Vapour from a boiling flask enters a glass catching bulb through this part, which also carries the flask. Heights are from the part's lower end.

- Fit a flask's 24/40 ground socket: 20 mm at height 0, 24 mm at 40, taper 1:10.
- Give a joint clip a 22 mm neck above a 24 mm shoulder.
- Enter and close a 28 mm opening in the bulb's floor, between 63.1 and 65.75. The bulb is borosilicate 3.3, 62 mm inside, centred at 93, with its outlet straight above.
- Let no liquid fly straight to that outlet.
- Pass vapour through at least the area of a 12 mm bore, even with liquid on the floor.
- When upright, return liquid from the floor, at 65.75, to the flask.
- Carry 10 N acting 75 mm below the lower end, axis 30 degrees from level, turning, under full vacuum, in organic solvents.
- 3,000 a year; bench time is scarce.

One length of 22 × 2 mm borosilicate tube makes cone, stem and inner tube, so the only seal left is the one to the bulb. The cone is tooled in the flame, and a solid ridge 28 mm across is gathered to fill the floor opening. The end is closed and blown to a dome, which stops a jet along the axis.

Two opposed 9.5 mm vents at height 87 give 142 mm², against the 113 mm² asked. There they lie, polished rims and all, under the dome, which starts at 93.5, and the steepest path out of them passes 4 mm outside the outlet's 26.5 mm bore. At height 93 they would cut into the dome, and drops flying 4 to 7° off the axis could slip past the rims straight into that bore, over 1.5 mm inside its wall. Two 6 mm drains have sills at 65.65, 0.1 mm under the floor. All four are blown out and fire-polished while the tube is still open to reach.

After annealing, the taper is ground. Its shoulder stands 1 mm proud of the stem, so the wheel runs out, and 23 mm of stem keeps the seal's heat away. Under the ridge's 6 mm blend the stem sees 8.7 N × 133 mm/577 mm³ = 2.0 MPa nominal, against the 7 I allow for lasting tension in glass.

The model, in build123d:

```python
"""Vapour tube."""

from math import sqrt
from build123d import *

WALL = 2
BLEND = 2
OVERRUN = 1  # of a room past an open end
JOINT_D = 24
JOINT_L = 40
TAPER = 1 / 10  # on the diameter
JOINT_SMALL_D = JOINT_D - TAPER * JOINT_L
LEAD_IN = 0.6
SHOULDER_Z = 40.5
SHOULDER_R = 1.5
STEM_Z = 42
TUBE_D = 22
TUBE_L = 104.5
BORE_D = TUBE_D - 2 * WALL
TIP_BORE_D = 16
TIP_BORE_BEVEL = 0.4
VENT_D, VENT_Z = 9.5, 87  # two, opposed; rims and all under the dome, so that no drop flies straight to the outlet
DRAIN_D = 6  # two, opposed, at the bulb's floor
SILL_DROP = 0.1  # of a drain under the floor's lowest ring, so that the bulb runs dry
HOLE_RIM_R = 0.8  # fire-polished; the flame also swells these rims a little
BULB_Z = 93  # the bulb's centre
SEAL_BLEND = 6  # outside, into the stem
FLOOR_BLEND = 3  # inside, into the tube
RIDGE_D = TUBE_D + 2 * FLOOR_BLEND  # the seam runs in the floor's lowest ring
BULB_D = 66
BULB_R = BULB_D / 2
SHANK_D = 32.5
SHANK_WALL = 3
SHANK_BLEND = 12  # into the bulb
FLOOR_Z = BULB_Z - sqrt((BULB_R - WALL - FLOOR_BLEND)**2 - (RIDGE_D / 2)**2) - FLOOR_BLEND
DRAIN_Z = FLOOR_Z - SILL_DROP + DRAIN_D / 2


def corner(sketch, r, z):
    """The corner of a sketch that lies nearest to radius r and height z."""
    return sketch.vertices().sort_by_distance((r, z, 0))[0]


def cylinder(d, foot, top):
    """The half section of a cylinder."""
    with BuildSketch() as section, Locations((0, foot)):
        Rectangle(d / 2, top - foot, align=Align.MIN)
    return section.sketch


def domed(d, foot, top):
    """The half section of a cylinder that ends in a dome."""
    with BuildSketch() as section:
        with BuildLine():
            Polyline((0, top), (0, foot), (d / 2, foot), (d / 2, top - d / 2))
            CenterArc((0, top - d / 2), d / 2, 0, 90)
        make_face()
    return section.sketch


def revolved(outside, room):
    with BuildPart() as glass:
        with BuildSketch(Plane.XZ):
            add(outside)
            add(room, mode=Mode.SUBTRACT)
        revolve(axis=Axis.Z)
    return glass.part


def ball_outside():
    """The fused ball about its centre, blended into the stem below and the shank above."""
    with BuildSketch() as outside:
        Circle(BULB_R)
        split(bisect_by=Plane.YZ)
        add([cylinder(TUBE_D, -BULB_D, 0), cylinder(SHANK_D, 0, BULB_D)])
        fillet(corner(outside, TUBE_D / 2, -BULB_R), SEAL_BLEND)
        fillet(corner(outside, SHANK_D / 2, BULB_R), SHANK_BLEND)
    return outside.sketch


def ball_room():
    """The room in that ball, round the vapour tube and up into the shank."""
    room_r, bore_d = BULB_R - WALL, SHANK_D - 2 * SHANK_WALL
    with BuildSketch() as room:
        Circle(room_r)
        split(bisect_by=Plane.YZ)
        add(cylinder(bore_d, 0, BULB_D))
        add(domed(TUBE_D, -BULB_D, TUBE_L - BULB_Z), mode=Mode.SUBTRACT)
        fillet(corner(room, TUBE_D / 2, -room_r), FLOOR_BLEND)
        fillet(corner(room, bore_d / 2, room_r), SHANK_BLEND)
    return room.sketch


def vapour_tube_outside(stock=0):
    """Dome, ridge and stem, and the 24/40 cone with a shoulder for a joint clip. Stock for grinding lies on the taper only."""
    tip_r, stem_r, wide_z = JOINT_SMALL_D / 2 + stock, TUBE_D / 2, SHOULDER_Z - stock
    wide_r = tip_r + wide_z * TAPER / 2
    with BuildSketch() as outside:
        with Locations((0, BULB_Z)):
            add(ball_outside())
            add(ball_room(), mode=Mode.SUBTRACT)
        add(cylinder(RIDGE_D, STEM_Z, TUBE_L + OVERRUN), mode=Mode.INTERSECT)
        Polygon((0, 0), (tip_r, 0), (wide_r, wide_z), (stem_r, STEM_Z), (0, STEM_Z), align=None)
        chamfer(corner(outside, tip_r, 0), LEAD_IN + stock)
        fillet(corner(outside, wide_r, wide_z), SHOULDER_R)
        fillet(corner(outside, stem_r, STEM_Z), BLEND)
    return outside.sketch


def vapour_tube_room():
    tip_r, mouth_r = TIP_BORE_D / 2, TIP_BORE_D / 2 + TIP_BORE_BEVEL
    with BuildSketch() as room:
        Polygon((0, -OVERRUN), (mouth_r, -OVERRUN), (mouth_r, 0), (tip_r, TIP_BORE_BEVEL), (BORE_D / 2, STEM_Z), (0, STEM_Z), align=None)
        add(domed(BORE_D, STEM_Z, TUBE_L - WALL))
    return room.sketch


reach = RIDGE_D / 2 - HOLE_RIM_R  # of the polished rims: a drain's sill runs on into the seam
with BuildPart() as tube:
    add(revolved(vapour_tube_outside(), vapour_tube_room()), rotation=(0, 0, 45))  # the revolve starts between the holes
    for plane, d, z in ((Plane.XZ, VENT_D, VENT_Z), (Plane.YZ, DRAIN_D, DRAIN_Z)):
        with BuildSketch(plane), Locations((0, z)):
            Circle(d / 2)
        extrude(amount=RIDGE_D, both=True, mode=Mode.SUBTRACT)
        fillet(tube.edges(Select.LAST).filter_by(GeomType.BSPLINE).filter_by_position(Axis.X, -reach, reach), HOLE_RIM_R)

result = tube.part
```
